- Links a micro servo's output to its position sensor and supports the output from below.
- Datum: the seat on the housing's deck, z = 0, up toward the output.
- Deck bore: 1.6 mm, from 0 to −2. Side load up to 18 N, plus any push on the user's arm.
- Sensor rotor: D-hole 1.57 mm, flat 0.54 mm from the axis, from −2.2 to −4.2, in a sensor that spans −2 to −4.4.
- Output: D-hole 1.18 mm, flat 0.395 mm from the axis, 3 mm deep from its underside at 4.4, with a 0.1 mm lead-in. Both flats face the same way, and neither joint may have play.
- A gear with a 1.2 mm bore, 2.5 mm long, spins freely between 1.8 and 4.3 and needs slight end play.
- A neighbouring wheel passes 0.93 mm from the axis, between 0.8 and 1.4.
- Yearly need: 50,000.

A stepped pin with one collar can be cold headed from wire with hardly any waste. I use stainless 420, harden it, and grind the journals and both flats in one holding, so that output and sensor stay aligned.

The flange is 2.6 mm across and 0.4 mm thick. It rests on the deck and takes a push on the arm, and it stays 0.4 mm below the passing wheel. The body beside that wheel is 1.59 mm thick, which clears it by 0.14 mm and runs in the deck's bore with 0.01 mm of play.

Above a shoulder at 1.77 mm the shaft drops to 1.19 mm, for the free gear and the output's press fit. It enters the output by 1.8 mm. The flat there is 1.7 mm long, so its end lies in the output's lead-in and stops the press stroke. That leaves the gear 0.13 mm of end play.

The lower flat is 2.4 mm long, the full height of the sensor. Both ends taper so that they find their holes.

CAD program (FreeCAD, mm):

```python
"""Sensor shaft, output end up. Its z = 0 is the sensor's end, 4.4 mm below the seat on the deck.
The constants that end in _Z, and the z of each gear, count from the housing's seam, 1.9 mm above that seat."""

import FreeCAD as App
import Part
from FreeCAD import Vector

RUN_FIT = 0.01
FOOT_PLAY = 0.03
LEAD_IN = 0.1
WHEEL_GAP = 0.4  # between wheels that lie over each other, more than their end play
SPINDLE_BORE, DECK_BORE = 1.2, 1.6  # of gear 3 and of the deck, on the sensor shaft
# a double gear; z is its wheel's flat side
GEAR_2_Z, GEAR_2_FACE = -1.1, 0.6
GEAR_3_Z, GEAR_3_FACE = GEAR_2_Z + GEAR_2_FACE + WHEEL_GAP, 0.7
GEAR_4_Z, GEAR_4_FACE = GEAR_3_Z + GEAR_3_FACE + WHEEL_GAP, 1.1
OUTPUT_Z = GEAR_4_Z + GEAR_4_FACE + WHEEL_GAP
POT_Z = -3.9
POT_HIGH = 2.4
SHAFT_D, SPINDLE_D = DECK_BORE - RUN_FIT, SPINDLE_BORE - RUN_FIT
FLANGE_D = 2.6
FLANGE_Z = -1.9
FLANGE_THICK = 0.4
SHAFT_Z, SHAFT_GRIP, SHAFT_TAPER = POT_Z - POT_HIGH, 1.8, 0.35
SHAFT_LENGTH = OUTPUT_Z + SHAFT_GRIP - SHAFT_Z
POT_FLAT, OUTPUT_FLAT = 0.55, 0.4  # from the axis
OUTPUT_FLAT_LENGTH = SHAFT_GRIP - LEAD_IN  # the flat ends inside the output's lead-in, which seats on it and so sets gear 3's end play


def turned(profile):
    """A half section of (radius, height), revolved about Z."""
    points = [Vector(r, 0, z) for r, z in profile]
    section = Part.Face(Part.makePolygon(points + points[:1]))
    return section.revolve(Vector(0, 0, 0), Vector(0, 0, 1), 360)


def shaft_profile():
    """The sensor shaft's half section, from the potentiometer's end; each end tapers to under its flat."""
    body, spindle, flange, top = SHAFT_D / 2, SPINDLE_D / 2, FLANGE_D / 2, SHAFT_LENGTH
    deck, shoulder = FLANGE_Z - SHAFT_Z, GEAR_3_Z - FOOT_PLAY - SHAFT_Z
    return [(0, 0), (POT_FLAT - LEAD_IN / 2, 0), (body, SHAFT_TAPER), (body, deck), (flange, deck), (flange, deck + FLANGE_THICK), (body, deck + FLANGE_THICK),
            (body, shoulder), (spindle, shoulder), (spindle, top - SHAFT_TAPER), (OUTPUT_FLAT - LEAD_IN / 2, top), (0, top)]


shaft = turned(shaft_profile())
for flat, z, length in ((POT_FLAT, 0, POT_HIGH), (OUTPUT_FLAT, SHAFT_LENGTH - OUTPUT_FLAT_LENGTH, OUTPUT_FLAT_LENGTH)):
    shaft = shaft.cut(Part.makeBox(SHAFT_D, SHAFT_D, length, Vector(flat, -SHAFT_D / 2, z)))

result = shaft
Part.show(result)
```
